When a robot's base overruns its turn at full speed, something must absorb the blow once and then be replaced. Two such absorbers are fitted, so 400 are needed a year.

- Energy: 10.1 kJ, along the absorber's axis.
- Force: at most 200 kN, or the stop behind it suffers.
- One end bears on a flat iron seat, the datum. The other carries a polyurethane pad, 80 mm across.
- An M12 screw on the axis runs from behind the seat into the pad. It slides back freely as the absorber shortens.
- Room: a trough 98 wide at the absorber's axis, with 105 between seat and pad.
- It must not yield in slow overruns, which the pad takes.
- Bare metal would rust here.

A thin steel tube that folds like a concertina holds a fairly even force over a long stroke, which a solid block or a spring cannot do in this room. At 79 outside with a 3 wall, S355 should fold at 160 to 200 kN; that is an estimate to be tested.

At 160 kN the energy needs 10.1 / 160 = 63 mm. The cup is 105 long with a 10 floor, so 95 can fold, and about three quarters of that, 71, is usable. The trough leaves about 9 a side for the folds.

The floor carries the pad and has a 13.5 hole for the screw. The open rim stands on the seat. Its wall thins to 1.5 over the last 12, so the first fold starts there without a peak of force. Turning from normalised bar keeps the wall even; zinc keeps off rust.

The part in CadQuery (millimetres):

```python
"""Crush cup."""

import cadquery as cq

M12_CLEAR = 13.5
CUP_D, CUP_WALL, CUP_LENGTH, CUP_FLOOR, CUP_RIM = 79, 3, 105, 10, (1.5, 12)  # its rim is thinned so much and so far, which starts the first fold without a peak of force

CUP_BORE_R = CUP_D / 2 - CUP_WALL
CUP_PROFILE = [(0, CUP_LENGTH - CUP_FLOOR), (CUP_BORE_R, CUP_LENGTH - CUP_FLOOR), (CUP_BORE_R, CUP_RIM[1]), (CUP_BORE_R + CUP_RIM[0], 0), (CUP_D / 2, 0),
               (CUP_D / 2, CUP_LENGTH - 1), (CUP_D / 2 - 1, CUP_LENGTH), (0, CUP_LENGTH)]

result = (
    cq.Workplane("XZ")
    .polyline(CUP_PROFILE)
    .close()
    .revolve(360, (0, 0), (0, 1))
    .faces(">Z")
    .workplane(origin=(0, 0, CUP_LENGTH))
    .hole(M12_CLEAR)
)
```
